A robot arm rides on a carriage along a ball screw, in a classroom. Fingers, screws and dust must stay out of the drive from above. Design the cover. It is fixed and the carriage passes round it.

Heights are from the table, widths from the rail's middle. The cover spans 980 mm between two end pieces, which have holes for M4 screws at ±39 mm, height 72.5. There is no support between. Under it lies the bed that holds the drive, open at the top between two walls, whose inner faces are at ±56.5 mm and whose tops are at 50. The carriage's body stays below 62 mm. Its two cheeks rise beside the cover from ±62 mm outward, and the plate they carry has its underside at 82 mm. Nothing may touch at any point of the travel.

Someone will rest a hand on it, so count on 50 N at mid-span. 100 a year.

The room is low and long: 20 mm high, 124 wide and 980 long, held only at its ends. A flat sheet would sag, so the cover is a channel, extruded in 6063-T6 and sawn to length. The section is the same all along.

It is 116 mm wide, which leaves 4 mm to each cheek and reaches 1.5 mm over each wall of the bed. At 106 mm a slit of 3.5 mm would lie open from above on each side, and screws and dust would fall into the drive. The top is at 80 mm, 2 mm under the moving plate, and the sides come down to 66, 4 mm above the carriage. Walls are 2.5 mm and the upper edges are bevelled.

Two ribs inside carry screw ports at ±39 mm. They stiffen the section and take M4 threads 12 mm deep at both ends, so no brackets are needed.

The section's second moment is about 5700 mm⁴. The cover sags by 0.4 mm under its own 1.2 kg, and 50 N at mid-span adds about 2.5 mm. That uses 2.9 of the 4 mm.

The end pieces' designer is asked to make them 116 mm wide beside the cover too. At 106 mm, the cover's sawn corners would stand out by 5 mm on each side.

CAD program (CadQuery, mm):

```python
"""Rail cover."""

import cadquery as cq


def mirrored(half):
    """A symmetric outline from its right half."""
    return [*half, *((-x, y) for x, y in reversed(half) if x)]


def drill(body, y, points, diameter, depth):
    holes = cq.Workplane("XZ", origin=(0, y, 0)).pushPoints(points).circle(diameter / 2).extrude(depth)
    return body.cut(holes)


BED_Y = (150, 1130)
COVER_ENDS = ((-39, 72.5), (39, 72.5))
COVER, COVER_Z, COVER_T, COVER_BEVEL = 116, (66, 80), 2.5, (13, 5)  # it reaches over the bed's walls, which begin at 56.5 from the middle


def cover_section():
    half, (low, high), (across, down), (port, _) = COVER / 2, COVER_Z, COVER_BEVEL, COVER_ENDS[1]
    return mirrored([
        (port - 4, high - COVER_T),
        (port - 4, low + 2.5),
        (port + 4, low + 2.5),
        (port + 4, high - COVER_T),
        (half - across - 0.5, high - COVER_T),
        (half - COVER_T, high - down - 1.8),
        (half - COVER_T, low),
        (half, low),
        (half, high - down),
        (half - across, high),
    ])


# XZ looks along -Y, so a negative length runs towards +Y
cover = (
    cq.Workplane("XZ", origin=(0, BED_Y[0], 0))
    .polyline(cover_section())
    .close()
    .pushPoints(COVER_ENDS)
    .circle(1.65)
    .extrude(-(BED_Y[1] - BED_Y[0]))
)
cover = drill(cover, BED_Y[0], COVER_ENDS, 4, -12)
cover = drill(cover, BED_Y[1], COVER_ENDS, 4, 12)

result = cover
```
